- Pushes a gripper finger open, so that the play in its pivots always lies on one side.
- Sits around the finger's root pivot, on a polymer bush of 6.03 mm, in a gap 13 mm wide.
- One leg rests on a fixed strip, whose side stands 4.6 mm from the pivot axis, between 5.8 and 9.5 mm above it.
- The other leg pushes on the finger's link, on a face 2.75 mm from the link's centre line, from 7.5 mm above the pivot. Nothing else may hold the spring.
- The link swings 43.8° from open to closed. Torque wanted: at least 65 N mm open, at most 165 N mm closed, because the drive must overcome it.
- 3 million cycles, 5 to 55 °C, dry air.
- 800 a year.

The torque may only about double over 43.8°, so the spring needs many turns and a good preload. Wire of 1.2 mm, with 8.63 turns of 8 mm mean diameter when fitted and open, gives 206,000 x 1.2⁴ / (64 x 8 x 8.63) = 97 N mm a radian. With 45° of preload that is 76 N mm open, and 150 closed; the legs' own give takes a little off. The bending stress closed is 32 x 150 / (π x 1.2³), about 880 MPa, which asks for hard-drawn spring wire. Fatigue life is to be tested.

The load winds the coil up, so it shrinks towards its bush; 0.4 mm of radial room allows for that. At 1.25 mm pitch when fitted the turns do not rub, and the coil is 12 mm long in its 13 mm gap.

One leg is straight and lies on the strip. The other is cranked to reach the link's face. The program draws the free shape, to which the spring is made: legs 88.8° apart, 8.50 turns, 8.12 mm mean diameter, 1.27 mm pitch. Fitting winds it up by 45°, which leaves the legs 43.8° apart with the finger open. Made with its legs only 43.8° apart, it would have no preload: no torque open, and only 74 N mm closed. Coil and legs are wound from one wire, stress relieved, blackened and oiled.

CAD program (CadQuery, mm):

```python
"""Finger spring, drawn in its free shape, to which it is made. Fitting it with the finger open winds it up by its 45° of preload.

The pivot axis is Y, through the origin. Once fitted, the straight leg lies on the fixed strip, the cranked one on the link.
"""

from math import asin, degrees
import cadquery as cq

STROKE, LINK_L = 90, 65
SWING = degrees(asin(STROKE / 2 / LINK_L))  # the links stand upright when closed
LINK_T = 5.5
SPRING_WIRE, SPRING_R, SPRING_PITCH, SPRING_BEND_R, SPRING_LEG = 1.2, 4, 1.25, 2, 9.3
SPRING_COILS, SPRING_PRELOAD = 8.75 - SWING / 360, 45  # turns and degrees, when fitted and open
SPRING_Y, SPRING_STEP = SPRING_COILS * SPRING_PITCH / 2, (LINK_T + SPRING_WIRE) / 2 - SPRING_BEND_R
FREE_COILS = SPRING_COILS - SPRING_PRELOAD / 360
FREE_R, FREE_PITCH = SPRING_R * SPRING_COILS / FREE_COILS, SPRING_PITCH * SPRING_COILS / FREE_COILS  # same wire and length, fewer turns
LEFT = (-1, 0, 0)
FRONT = (0, -1, 0)

# The link as it would stand with the spring slack, beyond its open place by the preload
link = cq.Workplane("XZ", origin=(0, -SPRING_Y, 0)).transformed(rotate=(0, 0, -(SWING + SPRING_PRELOAD)))
crank = (
    link.moveTo(0, FREE_R)
    .hLine(-SPRING_STEP)
    .tangentArcPoint((-SPRING_BEND_R, SPRING_BEND_R))
    .lineTo(-SPRING_STEP - SPRING_BEND_R, SPRING_LEG)
    .wire()
    .val()
)
leg = cq.Edge.makeLine(cq.Vector(-FREE_R, SPRING_Y, SPRING_LEG), cq.Vector(-FREE_R, SPRING_Y, 0))
coil = cq.Wire.makeHelix(FREE_PITCH, 2 * SPRING_Y, FREE_R).moved(
    cq.Location(cq.Plane(origin=(0, SPRING_Y, 0), xDir=LEFT, normal=FRONT))
)
wire = cq.Wire.assembleEdges([leg, *coil.Edges(), *crank.Edges()])

spring = (
    cq.Workplane("XY", origin=(-FREE_R, SPRING_Y, SPRING_LEG))
    .circle(SPRING_WIRE / 2)
    .sweep(wire, transition="transformed")
)

result = spring
```
